- Closes the underside and back of a flat cable plug, and comes off for service.
- Datum: x from the blind end, y back from the mouth, z from mid-plane.
- The hood's upper panel lies at z = 14 to 15.5 and ends at y = 43. Its blind end wall fills x = 0 to 1.5 as far as y = 45.5. Its cable end runs from x = 159.5, y = 7 to x = 154.5, y = 43.
- Two brackets with M3 threads touch the underside at x = 8 and 102, y = 30.
- A lock slider runs against the inside of the back at y = 44. Its 3 mm stud passes through the back at z = 0 and travels from x = 49 to 53; the cover has to stop it at both ends.
- A nut on that stud bears on the outside. When the plug is tugged at its cable end, nut and slider together press the back with 260 N toward the mouth.
- Part of the plug's electrical screen. Cleanroom air. 2,000 made each year.

The cover needs an underside, a back and a way to hold the top edge closed. One strip of 1.5 mm DC01 steel with two bends gives all three, cut by laser, folded and nickel-plated.

After the back wall the sheet folds forward again and laps 11 mm over the hood's panel, with 0.3 mm of play. The cover therefore slides on from behind and needs only two screws, both underneath. Their holes are 3.8 mm, which takes up the position error of the welded brackets.

The slot for the stud is 7 mm long and 3.4 mm high. Its ends stop a 3 mm stud after exactly 4 mm.

The 260 N acts 14.75 mm above the lower fold, a moment of 3,835 N mm. If only 45 mm of the fold carries it, the stress is 3,835 / (45 x 1.5² / 6) = 227 MPa. DC01 may yield anywhere from 140 to 280 MPa, so in a soft batch the fold would be 62% over yield and stay bent. Before the cover is made, its steel must change to HC340LA of the same 1.5 mm, which yields at 340 MPa or more. The tug still has to be tested.

The model, in OpenSCAD:

```openscad
// Cover.

$fn = 96;

RUN = 0.2;
M3_CLEAR = 3.4;
M3_WIDE = 3.8;
SHEET = 1.5;
FOLD_R = 1;
RELIEF = 0.5;  // open corners beside the bends
MOUTH = 110;
HOOD_W = 44;
HALF = 14;
SLOPE = 8;
SLOPE_L = 50;
LAP_W = 12;
LAP_FROM = 10;
LAP_PLAY = 0.3;
MOUNT_SPAN = 94;
MOUNTS = [(MOUTH - MOUNT_SPAN) / 2, (MOUTH + MOUNT_SPAN) / 2];
COVER_SCREW_Y = 30;
STROKE = 4;
STUD_X = 49;
STUD_D = 3;
eps = 0.01;

function slanted(u, v) = [
    MOUTH + u * cos(SLOPE) - v * sin(SLOPE),
    u * sin(SLOPE) + v * cos(SLOPE)
];

// How far from the sloping wall, at u along it, a depth y lies.
function across(u, y) = (y - u * sin(SLOPE)) / cos(SLOPE);

BACK = HOOD_W - FOLD_R;
END_W = across(SLOPE_L, BACK);
COVER_L = slanted(SLOPE_L, END_W)[0];
COVER_PLAN = [
    [SHEET + RUN, BACK - RELIEF], [0, BACK - RELIEF], [0, 0],
    [MOUTH, 0], slanted(SLOPE_L, 0), [COVER_L, BACK]
];

low = -HALF - SHEET;              // underside of the bottom
high = HALF + LAP_PLAY + SHEET;   // underside of the lap

module bore(d, z0, z1) {
    translate([0, 0, z0 - eps]) cylinder(d = d, h = z1 - z0 + 2 * eps);
}

// A block from y0 to y1 whose two corners at y1 are round.
module round_back(y0, y1, z0, z1, r) {
    hull() {
        translate([y0, z0]) square([1, z1 - z0]);
        for (z = [z0 + r, z1 - r])
            translate([y1 - r, z]) circle(r);
    }
}

// The section of the bent sheet: bottom, back and lap.
module folded() {
    difference() {
        round_back(-1, HOOD_W + SHEET, low, high + SHEET, FOLD_R + SHEET);
        round_back(-2, HOOD_W, -HALF, high, FOLD_R);
        translate([-2, HALF]) square([HOOD_W - LAP_W + 2, HALF]);
    }
}

module cover() {
    difference() {
        intersection() {
            translate([-1, 0, 0])
                rotate([90, 0, 90])
                    linear_extrude(MOUTH + SLOPE_L + 1) folded();
            translate([0, 0, -2 * HALF])
                linear_extrude(4 * HALF)
                    polygon(concat(COVER_PLAN, [
                        [COVER_L, HOOD_W + SHEET + eps],
                        [SHEET + RUN, HOOD_W + SHEET + eps]
                    ]));
        }

        translate([-eps, -eps, HALF - FOLD_R])
            cube([LAP_FROM + eps, 2 * HOOD_W, HALF]);

        // the slot's ends stop the slider
        translate([STUD_X + STROKE / 2, HOOD_W - eps, 0])
            rotate([-90, 0, 0])
                linear_extrude(SHEET + 2 * eps)
                    hull()
                        for (side = [-1, 1])
                            translate([side * (STROKE + STUD_D - M3_CLEAR) / 2, 0])
                                circle(d = M3_CLEAR);

        for (x = MOUNTS)
            translate([x, COVER_SCREW_Y, 0])
                bore(M3_WIDE, -HALF - SHEET, -HALF);
    }
}

cover();
```
